- Job: the floor of a trough under the toothed rim of a turntable's slewing ring. It catches grease and slag and keeps fingers out from below.
- Datum: table axis x = y = 0; heights from the shop floor.
- Inside, it meets a fixed steel seat ring, 556 outside diameter, from 460 to 485 high.
- On it stands the trough's wall, 700 outside diameter and 4 thick, open for 18° toward the pinion.
- The ring's teeth reach 685 diameter; their underside is at 495.
- A pinion stands at x 368.5, y 120. Its teeth start at 476. Below them is a boss of 80 diameter.
- The pinion must come in and out along +x with this part in place.
- A sheet guard passes the pinion with flat inner faces at y 54 and y 186. Above 468, its side at y 54 is cut away up to x 348.5, where the trough passes. Its own floor closes the side beyond x 368.5.
- Room in height: 460 to 476.
- Load: grease and dirt only. 60 a year.

The part has to close the trough under the ring and also reach under the pinion without trapping it.

It is a flat piece of 3 mm S235, laser cut. It needs no bends, and S235 welds readily to seat and wall. The ring part runs from 557, to fit round the seat, out to 700, flush with the wall. A bore of 556 would have no play on the seat, which is 556 too, and might not go on. With 557 there is 0.5 mm all round, which the weld bridges.

Toward the pinion it grows a fork 128 wide, which leaves 2 mm to the guard on each side. The fork ends at the pinion's axis, in a half-round mouth of 88 diameter. That leaves 4 mm round the turning boss. Because the mouth is open toward +x, the pinion slides straight in and out, and the guard's floor covers the other half.

The model, in OpenSCAD:

```openscad
// Pan floor. With its wall it screens the ring's teeth from below and from the side, and catches their grease; a fork reaches under the pinion
// x and y are from the table's axis; z = 0 is the underside, which lies 471 above the shop floor

$fn = 360;

GEAR_M = 5;
RING_TEETH = 135;
PINION_TEETH = 20;
SEAT_OD = 556;
SEAT_PLAY = 1;  // on the diameter, so that the floor goes over the seat; the weld bridges it
GUARD_R = 68;
PAN_D = 700;
PAN_FLOOR_T = 3;
GUARD_GAP = 4;
MESH = GEAR_M * (RING_TEETH + PINION_TEETH) / 2;
OUT_Y = 120;
OUT_X = sqrt(MESH^2 - OUT_Y^2);
PINION_BOSS_D = 80;

// A rectangle between limits, with its corners rounded.
module block(xs, ys, radius) {
    offset(r = radius)
        offset(delta = -radius)
            translate([xs[0], ys[0]])
                square([xs[1] - xs[0], ys[1] - ys[0]]);
}

module ring(outer_d, inner_d) {
    difference() {
        circle(d = outer_d);
        circle(d = inner_d);
    }
}

linear_extrude(PAN_FLOOR_T)
    difference() {
        union() {
            ring(PAN_D, SEAT_OD + SEAT_PLAY);
            block(
                [SEAT_OD / 2, OUT_X],
                [OUT_Y - (GUARD_R - GUARD_GAP), OUT_Y + (GUARD_R - GUARD_GAP)],
                2
            );
        }
        translate([OUT_X, OUT_Y])
            circle(d = PINION_BOSS_D + 2 * GUARD_GAP);
    }
```
